A carbon tube is bonded into an aluminium sleeve on a folding drone arm. The collar squeezes the sleeve's end onto the tube.
- Sleeve: 43 mm outside, 1.4 mm wall, with two slits, 2.5 mm wide, running about 40 mm in from its end.
- A hand nut slides along the sleeve when the arm folds, and comes to rest 20 mm from the sleeve's end. The collar must leave it that way.
- It goes on over the sleeve's end and is tightened with one hex key from the side.
- It stays put under vibration and weather.
- Eight per aircraft, 40 aircraft a year.

The slit sleeve is springy, so a plain split ring with one pinch screw will close it. The bore is 43.1 mm, to slide on freely. The length is 19 mm, inside the 20 mm that the nut leaves.

The ring's wall is 6 mm. An M4 screw at about 3 kN pulls it with 3,000 / (6 x 19) = 26 MPa, and presses the sleeve with some 7 MPa all round. But the screw pulls 7.95 mm outside the middle of the wall. That is 3,000 x 7.95 = 23,850 N mm on a section of 19 x 6² / 6 = 114 mm³, or 209 MPa beside the lug. It makes 235 MPa in all, and 6061-T6 yields at 276 MPa. A wall of 1.7 mm would bear the straight pull, with 93 MPa. But even with the screw closer in, 5.6 mm outside the middle of that wall, it would bend with 3,000 x 5.6 / 9.2, or some 1,800 MPa. The sleeve props the ring and takes part of this, but not enough to count on.

Both ears form one lug, 14 mm wide, parted by a 2 mm slit. The screw passes clear through the first 6 mm ear and is tapped into the second, so there is no nut to hold. It sits 32.5 mm from the centre, where its head clears the ring, and the lug ends at 37.5 mm. Thread lock keeps the screw from shaking loose. Fillets of 2.6 mm join lug and ring.

Profile and bore are milled from a block. The slit is cut last, so that the ring stays round until then.

The model, in OpenSCAD:

```openscad
// Sleeve collar.

$fn = 180;
eps = 0.01;

SLEEVE_D = 43;
COLLAR_L = 19;
COLLAR_D = 55.1;  // a 6 mm wall, since the screw pulls outside it and bends it
LUG_W = 14;
LUG_Z = -37.5;
LUG_SCREW_Z = -32.5;
PINCH_GAP = 2;
SCREW_D = 4;
CLEAR = 4.5;

// A screw across a slit: clear through the first ear, tapped in the second.
module pinch_holes(x, z, width) {
    ear = (width - PINCH_GAP) / 2;
    translate([x, width / 2 + eps, z])
        rotate([90, 0, 0])
            cylinder(d = CLEAR, h = ear + 1 + eps);
    translate([x, 0, z])
        rotate([90, 0, 0])
            cylinder(d = SCREW_D, h = width / 2 + eps);
}

module section() {
    difference() {
        // The inside corners of the outline, where a cutter leaves its radius.
        offset(r = -2.6) offset(delta = 2.6)
            union() {
                circle(d = COLLAR_D);
                offset(r = 2) offset(delta = -2)
                    translate([-LUG_W / 2, LUG_Z])
                        square([LUG_W, -LUG_Z]);
            }
        circle(r = SLEEVE_D / 2 + 0.05);
        translate([-PINCH_GAP / 2, -40])
            square([PINCH_GAP, 40]);
    }
}

module collar() {
    difference() {
        rotate([90, 0, 90])
            linear_extrude(COLLAR_L)
                section();
        pinch_holes(COLLAR_L / 2, LUG_SCREW_Z, LUG_W);
    }
}

collar();
```
